- Job: connect one socket of a car's harness plug to the circuit inside a protection relay, at up to 10 A.
- All depths are from the outer face of the base that carries the pin.
- Plug: a round socket for a 4 mm pin that stands out 10.5 mm.
- Base: glass-filled nylon, 3 mm thick, with a 3.48 mm hole. The hole's outer end is widened to 5.5 mm, 0.8 mm deep.
- Link: a brass strip 0.8 mm thick with a 2.6 mm hole, lying on the base's inner face. It leads to a soldered joint that must not carry plug forces.
- Room: behind some of the pins a circuit board's edge lies at a depth of 5 mm.
- Load: 50 N along the axis, push or pull.
- Eight go in each unit, 400,000 a year, at -40 to +85 °C with vibration and splashes.

Push and pull each get their own stop, so that neither reaches the solder. A push goes through a collar, 5.2 mm wide and 0.8 mm thick, which sits in the base's recess. A pull goes through the riveted tail and the link to the base's inner face. The 2.5 mm tail then sees 50 / 4.9 = 10 MPa.

The 3.5 mm seat is knurled and pressed into the nylon. It ends level with the base's inner face and forms a metal shoulder under the link. The rivet therefore clamps brass on brass, and the joint stays tight even if hot nylon creeps.

The rivet head is 3.8 mm wide and 0.8 mm high. It ends at a depth of 4.6 mm, 0.4 mm short of the board.

All steps are round and on one axis, which suits cold heading from wire. C260 brass is ductile enough to head and rivet, and conducts 10 A easily. Nickel plating protects the contact face. The tip is rounded by 1.4 mm to find the socket.

The part in OpenSCAD (millimetres):

```openscad
// Pin.

$fn = 96;

BASE_T = 3;
PIN_D = 4;
PIN_L = 10.5;
COLLAR_STEP = 0.6;
COLLAR_T = 0.8;
SEAT_D = 3.5;
TAIL_D = 2.5;
TAIL_HEAD_D = 3.8;
TAIL_HEAD_T = 0.8;
STRIP_T = 0.8;
d = PIN_D;
riveted = true;

grip = BASE_T + STRIP_T;
eps = 0.01;

// Shank below z = 0, with its lower end rounded
module shank() {
    r = 0.35 * d;
    rotate_extrude()
        polygon(concat(
            [[0, eps], [0, -PIN_L]],
            [for (a = [-90 : 3.75 : 0])
                [d / 2 - r + r * cos(a), -PIN_L + r + r * sin(a)]],
            [[d / 2, eps]]
        ));
}

union() {
    shank();
    cylinder(d = max(d, SEAT_D) + 2 * COLLAR_STEP, h = COLLAR_T);
    cylinder(d = SEAT_D, h = BASE_T);
    cylinder(d = TAIL_D, h = grip + eps);
    translate([0, 0, grip])
        if (riveted)
            cylinder(d = TAIL_HEAD_D, h = TAIL_HEAD_T);
        else
            cylinder(d = TAIL_D, h = TAIL_HEAD_T * pow(TAIL_HEAD_D / TAIL_D, 2));
}
```
